Lower half of a battery cartridge that slides into a toy drone's tail and changes by hand, without tools. Datum: middle of its front lower edge; y rearward, z up; mm.

- Tunnel: 19.4 wide, floor at z -0.18, guides at z 11.4, front stop at y 0. The floor ends at y 52.4; behind it there is room below. The craft's tail is at y 64.
- Floor window to catch in: 6 wide, rear edge at y 50.15.
- Cell: 17 x 50 x 7.5, 12.6 g, from y 7.9, underside at z 2.26. It gets warm. A 0.7 gap for foam is needed ahead of it.
- Circuit board: 17 x 5.5 x 0.8, underside at z 4.85, from y 0.85. Charging socket 7.5 x 2.45 below it and power socket 8.4 x 4.5 above, both reached from the front.
- A PP lid closes it for good at z 10.44.
- Falls of 1 m: 0.12 J from the cell.
- 200,000 a year, no mould slides.

The catch decides the material: it has to spring at every battery change, and PP does that without tiring. PP also welds to the lid.

The case is 19 mm wide with 0.76 mm walls, which leaves the cell about 0.15 mm a side. Behind the floor's end a head 2.4 mm deeper gives a grip and guards the latch's pad.

The latch is a tab 9.4 mm wide and 14 mm long. Its barb reaches 0.67 mm below the floor's top. The tab thins from 1.9 mm at the root to 0.35 mm, so when pressed in it stays just under the cell. I estimate 4 N at the pad, to be tested. The weakest section, 6 mm from the root, then sees 4 x 6.2 / (9.4 x 1.29² / 6) = 9.5 MPa.

Short rails carry the cell above the latch. A cross wall takes its front foam, and two ribs carry the board. The socket notch is open to the rim, so the mould needs no slide. 25 vents in the floor let heat out.

The part in CadQuery (millimetres):

```python
"""Battery case."""

import math

import cadquery as cq

DRAFT = 0.6
SHUT_OFF = 3
FIT = 0.15
SIDES = (1, -1)
PACK_W, PACK_H, PACK_L, HEAD_L, HEAD_DROP = 19, 11.2, 57.4, 6.5, 2.4
PACK_WALL = 0.76
PACK_NOSE = 1
PACK_RIM = PACK_H - PACK_WALL
VENT, VENT_PITCH, VENT_ROWS, VENT_Y = (1.3, 2.6), (4.8, 5.4), 7, 2.9
LATCH_W, LATCH_ROOT, LATCH_END, LATCH_SLIT = 9.4, 42.5, 56.5, 0.7
LATCH_T, LATCH_ANCHOR = (1.9, 0.85, 0.35), 4.5  # its height at root, pad and end, so that it lifts clear of the cell, and the bar that it springs from
BARB_Y, BARB_L, BARB_W, BARB_H, PAD_L, PAD_H = 49.9, 2.6, 5, 0.85, 3.6, 2.3
CELL, CELL_Y, CELL_Z, CELL_RAIL_X = (17, 50, 7.5), 7.9, 2.26, 6  # a 751750 pouch: 500 mAh at 290 Wh/l, 12.6 g at 2 g/cm3
CELL_RAIL_L, TOP_PAD_Y = 9, [CELL_Y + k * CELL[1] / 4 for k in (1, 3)]
CELL_PAD, PAD_ROOM = (14, 5, 1), 0.7  # foam, squeezed by 30% at both ends of the cell and over it
GUARD_BOARD = (17, 5.5, 0.8)
GUARD_BOARD_Z = 4.85
USB = (7.5, 5, 2.45)
USB_SILL = GUARD_BOARD_Z - USB[2] - FIT
PACK_SOCKET = (8.4, 5.5, 4.5)


def drafted(sketch, z0, z1, angle=DRAFT):
    """The sketch, true to size at z0, drawn to z1. It narrows on the way by the angle."""
    return cq.Workplane("XY", origin=(0, 0, z0)).placeSketch(sketch).extrude(z1 - z0, taper=angle)


def pads(size, *centres, r=0):
    sketch = cq.Sketch().push(centres or [(0, 0)]).rect(*size).reset()
    return sketch.vertices().fillet(r).reset() if r else sketch


def profile(x0, x1, *corners):
    """A prism across the craft, from its outline in y and z."""
    return cq.Workplane("YZ", origin=(x0, 0, 0)).polyline(corners).close().extrude(x1 - x0)


def twofold(x, y):
    return [(side * x, y) for side in SIDES]


def pack_plan(inset=0):
    length = PACK_L + HEAD_L
    return pads((PACK_W - 2 * inset, length - 2 * inset), (0, length / 2), r=1.3 - inset)


def pack_room(inset=PACK_WALL):
    """The hollow of the battery case, which is deeper in the head."""
    room = drafted(pack_plan(inset), PACK_RIM, inset - HEAD_DROP)
    nose = PACK_NOSE + 0.1
    return room.cut(profile(-PACK_W, PACK_W, (-1, -HEAD_DROP), (PACK_L + inset, -HEAD_DROP), (PACK_L + inset, inset), (nose + inset / 2, inset), (-1, 1 + nose + 1.5 * inset)))


def notch(width, sill):
    """A cut through the front wall that widens from its sill to the top."""
    low = width / 2
    high = low + (PACK_H - sill) * math.tan(math.radians(SHUT_OFF))
    return (
        cq.Workplane("XZ", origin=(0, 1, 0))
        .polyline([(-low, sill), (low, sill), (high, PACK_H), (-high, PACK_H)])
        .close()
        .extrude(2)
    )


def pack_window():
    """The notch in the case's front for the charging socket and the battery connector"""
    usb = notch(USB[0] + 2 * FIT, USB_SILL)
    return usb.union(notch(PACK_SOCKET[0] + 2 * FIT, GUARD_BOARD_Z + GUARD_BOARD[2] - FIT))


side, floor, (root_t, pad_t, end_t) = PACK_W / 2 - PACK_WALL / 2, PACK_WALL / 2, LATCH_T
wall_y, pad_y = CELL_Y - PAD_ROOM - PACK_WALL, LATCH_END - PAD_L

case = (
    drafted(pack_plan(), PACK_RIM, -HEAD_DROP)
    .cut(profile(-PACK_W, PACK_W, (-1, -2 * HEAD_DROP), (PACK_L, -2 * HEAD_DROP), (PACK_L, 0), (PACK_NOSE + 0.1, 0), (-1, PACK_NOSE + 1.1)))
    .cut(pack_room())
)

# Rails carry the cell under its two top pads, clear of the latch
rails = [centre for y in TOP_PAD_Y for centre in twofold(CELL_RAIL_X, y)]
case = case.union(drafted(pads((PACK_WALL, CELL_RAIL_L), *rails), CELL_Z, floor, 0))

# A cross wall takes the cell's front pad and stops the board, which lies on two ribs behind the front wall
wall_top = CELL_Z + CELL_PAD[1] + 0.6
lean = (wall_top - floor) * math.tan(math.radians(DRAFT))
case = case.union(profile(-side, side, (wall_y - lean, floor), (wall_y + PACK_WALL + lean, floor), (wall_y + PACK_WALL, wall_top), (wall_y, wall_top)))
for x, _ in twofold(CELL_RAIL_X, 0):
    case = case.union(profile(x - PACK_WALL / 2, x + PACK_WALL / 2, (floor, GUARD_BOARD_Z), (floor, PACK_NOSE + floor), (PACK_NOSE + floor, floor), (wall_y + floor, floor), (wall_y + floor, GUARD_BOARD_Z)))
case = case.cut(pack_window())

# Staggered vents, in rows of four and three
vents = [(k * VENT_PITCH[0] / 2, VENT_Y + row * VENT_PITCH[1]) for row in range(VENT_ROWS) for k in range(row % 2 - 3, 4, 2)]
case = case.cut(drafted(pads(VENT, *vents, r=0.5), 0, PACK_WALL, 0))

# The latch: a tapered tab on a cross bar, with a barb and a ribbed pad that the head guards
bar = cq.Workplane("XY", origin=(0, LATCH_ROOT - LATCH_ANCHOR, floor)).box(2 * side, LATCH_ANCHOR, root_t - floor, centered=(True, False, False))
slit = cq.Workplane("XY", origin=(0, LATCH_ROOT, 0)).box(LATCH_W + 2 * LATCH_SLIT, PACK_L - LATCH_ROOT, PACK_WALL, centered=(True, False, False))
case = (
    case.union(bar)
    .cut(slit)
    .union(profile(-LATCH_W / 2, LATCH_W / 2, (LATCH_ROOT, 0), (LATCH_END, 0), (LATCH_END, end_t), (pad_y, pad_t), (LATCH_ROOT, root_t)))
    .union(profile(-BARB_W / 2, BARB_W / 2, (BARB_Y - BARB_L, 0), (BARB_Y - 0.4, -BARB_H), (BARB_Y, -BARB_H), (BARB_Y, 0)))
    .union(drafted(pads((LATCH_W, PAD_L), (0, pad_y + PAD_L / 2)), 0, 0.3 - PAD_H, SHUT_OFF))
    .union(drafted(pads((LATCH_W - 0.6, 0.75), *[(0, pad_y + PAD_L / 2 + k * 1.25) for k in (-1, 0, 1)]), 0.3 - PAD_H, -PAD_H, 15))
    .cut(drafted(pads((LATCH_W - 2, PAD_L - 2), (0, pad_y + PAD_L / 2)), pad_t, 0.3 - PAD_H + PACK_WALL, SHUT_OFF))
)

result = case
```
